Second step of a toy's speed-up train: four times faster than the cam gear that drives it, and a third of the speed of the pinion that it drives.

All teeth are module 0.3, 20 degrees. The driver's are shifted inward by 0.3 module and the driven pinion's outward by as much. Levels z run along the shafts.

- Driver: 32 teeth, axis 6.0 mm away, teeth from z -4.8 to -3.8. Its hub, 3.7 across, lies below them down to -6.2.
- Driven: pinion of 8 teeth, axis 4.8 mm away, teeth from z -6.75 to -4.8.
- Bearings: holes 1.28 across, one in a floor with its face at z -6.9, one in a plate from 0.3 to 1.5. The plate comes down last, with a funnel 0.4 deep round its hole.
- The main gear turns above z -3.3 nearby.

It gets up to 1.35 N mm and runs at up to 400 rpm, greased, for seconds at a time. We need 50,000 a year, at a few cents each.

The ratios fix the teeth: 8 for the pinion that is driven and 24 for the wheel. At a few cents a separate steel arbor is out, so I mould teeth and pivots in one piece of acetal, which runs well in greased plastic.

The wheel lies at z -6.3 to -5.3, level with the driven pinion. Its tip radius of 3.86 mm just clears the driver's hub. The pinion sits on top of it up to -3.6, below the main gear's level. Its teeth are shifted outward by 0.3 module, which thickens their roots. The load is 1.35 / 1.2 = 1.1 N at the pitch circle, on a 1 mm face. It bends a tooth most at the tip, where it is 1.35 / 1.56 = 0.87 N and 0.68 mm above a root 0.39 mm thick: 6 x 0.87 x 0.68 / (1 x 0.39²) = 23 MPa. Acetal yields at about 60 MPa, so the teeth hold. The wheel's teeth are long, so they stay in mesh when the bearings' play is taken up.

The pivots are 1.2 mm, for 0.08 of play, and pointed. The upper shoulder is a cone that fits under the funnel, and the lower one leaves 0.15 mm of end play. The shaft is 1.7 mm at the mould's parting and tapers both ways for draft.

The part in build123d (millimetres):

```python
"""Intermediate gear."""

from math import acos, cos, degrees, pi, radians, sin, tan
from build123d import *

def polar(radius, angle, centre=(0, 0)):
    return (centre[0] + radius * cos(radians(angle)), centre[1] + radius * sin(radians(angle)))


DRAFT = 0.6
END_PLAY = 0.15  # at each end of a shaft
LEAD_IN = 0.3
MODULE, PRESSURE_ANGLE, SHIFT, BACKLASH = 0.3, 20.0, 0.3, 0.07
PINION_ADDENDUM, WHEEL_ADDENDUM, DEDENDUM = 0.9, 1.15, 1.35  # in modules
MID_PINION = 8
MID_TEETH = 24
CASE_HALF = 8.3
CASE_FLOOR = 1.4
PARTITION_T = 1.2
FLOOR = CASE_HALF - CASE_FLOOR  # the lower bearing's face is at -FLOOR
SPRING_ROOM = 5.4
SPRING_RIM = FLOOR - SPRING_ROOM
GEAR_RIM = SPRING_RIM - PARTITION_T
SHOULDERS = (-FLOOR + END_PLAY, GEAR_RIM - END_PLAY)  # between which the gears run
WHEEL_T, LAYER_GAP = 1.0, 0.5
MID_WHEEL_Z = -6.3
CAM_WHEEL_Z = MID_WHEEL_Z + WHEEL_T + LAYER_GAP
CAM_PINION_Z = CAM_WHEEL_Z + WHEEL_T  # top of the driver's teeth
MAIN_WHEEL_Z = CAM_PINION_Z + LAYER_GAP
PIVOT_D, PIVOT_L, ARBOR_D = 1.2, 1.4, 1.7
PIVOT_TIP = SPRING_RIM + LEAD_IN
FUNNEL = 0.4  # in the upper plate, gathers the tip of the pivot


def level(z):
    return Plane.XY.offset(z)


def involute(angle):
    return tan(angle) - angle


def gear_sketch(teeth, shift):
    """An involute spur gear with a tooth on +X. Pinions are shifted outward, wheels inward."""
    pressure = radians(PRESSURE_ANGLE)
    pitch, addendum = MODULE * teeth / 2, PINION_ADDENDUM if shift > 0 else WHEEL_ADDENDUM
    base, root, tip = pitch * cos(pressure), pitch + MODULE * (shift - DEDENDUM), pitch + MODULE * (shift + addendum)
    thickness = MODULE * (pi / 2 + 2 * shift * tan(pressure)) - BACKLASH / 2
    start = max(base, root)
    radii = (start, start + 0.4 * (tip - start), tip)
    halves = [degrees(thickness / (2 * pitch) + involute(pressure) - involute(acos(base / r))) for r in radii]
    with BuildSketch() as tooth:
        with BuildLine():
            for side in (-1, 1):
                flank = [polar(r, side * half) for r, half in zip(radii, halves)]
                Line((0, 0), flank[0])
                ThreePointArc(*flank)
            Line(polar(tip, -halves[-1]), polar(tip, halves[-1]))
        make_face()
    with BuildSketch() as gear:
        Circle(root)
        with PolarLocations(0, teeth):
            add(tooth.sketch)
    return gear.sketch


def toothed(teeth, shift, z0, z1):
    """Adds a ring of teeth between two levels."""
    extrude(level(z0) * gear_sketch(teeth, shift), amount=z1 - z0, dir=(0, 0, 1))


def turned(*outline, mode=Mode.ADD):
    """Adds a round body about Z from its outline of (radius, z)."""
    with BuildSketch(Plane.XZ) as half:
        Polygon((0, outline[0][1]), *outline, (0, outline[-1][1]), align=None)
    revolve(half.sketch, Axis.Z, mode=mode)


def drafted(radius, length):
    """The radius at the far end of a drafted shank."""
    return radius - abs(length) * tan(radians(DRAFT))


def arbor(parting):
    """The shaft of a small wheel: thickest at the mould's parting, with a pointed pivot at each end. Its upper shoulder is a cone, under the upper plate's funnel."""
    low, high = SHOULDERS
    pivot, top = PIVOT_D / 2, drafted(ARBOR_D / 2, high - parting)
    neck = high + FUNNEL
    turned((pivot - LEAD_IN / 2, low - PIVOT_L), (pivot, low - PIVOT_L + LEAD_IN), (pivot, low), (drafted(ARBOR_D / 2, parting - low), low), (ARBOR_D / 2, parting),
           (top, neck - top + pivot), (pivot, neck), (pivot, SPRING_RIM), (pivot - LEAD_IN, PIVOT_TIP))


with BuildPart() as gear:
    arbor(MID_WHEEL_Z)
    toothed(MID_TEETH, -SHIFT, MID_WHEEL_Z, MID_WHEEL_Z + WHEEL_T)
    toothed(MID_PINION, SHIFT, MID_WHEEL_Z + WHEEL_T, MAIN_WHEEL_Z - 2 * END_PLAY)

result = gear.part
```
